This screw drives one axis of a nanopositioning stage: a piezo motor or a finger turns it, and its tip pushes the carriage.

Datum: back face of the actuator's holder, z towards the tip, screw at mid travel. It moves from -14 to +13 mm.
- Bush with a 1/4-100 thread, fixed from z = -8.5 to 14.
- Two threaded motor jaws, fixed from z = -17.5 to -10.5. They slip on the thread at every pulse.
- A 4 mm hardened ball bonded in the tip, touching a flat pad at z = 33.9.
- A threaded stop collar at z = 28 to 29.5.
- A knob with a 4 mm bore, 5 mm deep from its face at z = -31. Its M2.5 set screw stands at z = -34.1.
- Thrust 30 N, torque about 55 N mm; the load must not turn it back.
- High vacuum; 600 a year.

The thread must stay in the jaws over the whole stroke. It therefore runs from the knob's shoulder at z = -31 to the tip at 32.4; fully forward, the shoulder stops 0.5 mm short of the jaws. The lead angle is 0.75°, far below the friction angle, so thrust cannot turn the screw.

It is turned from stainless 303 and given a thin hard carbon coat, because the jaws rub on it at every pulse.

The ball sits in a 4.05 mm bore and bears on the rim of a 1.6 mm centre hole, so thrust goes into metal and the bond only retains it. It stands 1.5 mm out of the tip. A 0.8 mm side hole vents the room behind it.

The knob end is a 3.96 mm stub, 4.9 mm long. Its notch for the set screw lies 1.5 mm from the axis and is closed towards the end, so a slightly loose knob still cannot slide off.

The part in FreeCAD (millimetres):

```python
"""Fine screw."""

import math

import FreeCAD as App
import Part
from FreeCAD import Vector

STROKE = 13
POST_Y = -13
ARM_FACE = 21
PAD_T = 1.5
PAD_SINK = 1.4
SCREW_D = 6.35
FLANGE_T = 4.5
BALL_D, TIP_CHAMFER = 4, 0.6
BALL_SEAT, CENTRE_D, CENTRE_L, BALL_VENT = 4.05, 1.6, 3.5, 0.8
BALL_SINK = math.sqrt(BALL_D**2 - CENTRE_D**2) / 2  # the ball bears on the rim of the centre hole
BALL_Z = ARM_FACE + PAD_SINK - PAD_T - POST_Y - BALL_D / 2
TIP_Z = BALL_Z + 0.5
CASE_H = 13.5
PLATE_T = 1
CASE_TOP = -FLANGE_T - PLATE_T
KNOB_Z = CASE_TOP - CASE_H - STROKE  # the knob is the forward stop; the screw is drawn at mid travel
HUB_H = 1
SHOULDER_Z = KNOB_Z + HUB_H
STUB_D = 3.96
STUB_L = 4.9
STUB_FLAT = 1.5
STUB_EDGE = 0.15
KNOB_SCREW_Z = -2.1

stub_end = SHOULDER_Z - STUB_L
profile = Part.makePolygon([
    Vector(0, 0, stub_end),
    Vector(STUB_D / 2 - STUB_EDGE, 0, stub_end),
    Vector(STUB_D / 2, 0, stub_end + STUB_EDGE),
    Vector(STUB_D / 2, 0, SHOULDER_Z),
    Vector(SCREW_D / 2, 0, SHOULDER_Z),
    Vector(SCREW_D / 2, 0, TIP_Z - TIP_CHAMFER),
    Vector(SCREW_D / 2 - TIP_CHAMFER, 0, TIP_Z),
    Vector(0, 0, TIP_Z),
    Vector(0, 0, stub_end),
])
screw = Part.Face(profile).revolve(Vector(0, 0, 0), Vector(0, 0, 1), 360)

# the ball seat is open at the tip
seat_z = BALL_Z - BALL_SINK
screw = screw.cut(Part.makeCylinder(BALL_SEAT / 2, TIP_Z - seat_z + 1, Vector(0, 0, seat_z)))
# clears the point of the lathe centre
screw = screw.cut(Part.makeCylinder(CENTRE_D / 2, CENTRE_L, Vector(0, 0, BALL_Z - CENTRE_L)))
# vents the room behind the ball
screw = screw.cut(Part.makeCylinder(BALL_VENT / 2, SCREW_D / 2 + 1, Vector(0, 0, seat_z), Vector(1, 0, 0)))
# notch for the knob's set screw
notch_corner = Vector(STUB_FLAT, -STUB_D / 2, KNOB_Z + KNOB_SCREW_Z - 2.5 / 2)
screw = screw.cut(Part.makeBox(STUB_D, STUB_D, 2.5, notch_corner))

result = screw
Part.show(result)
```
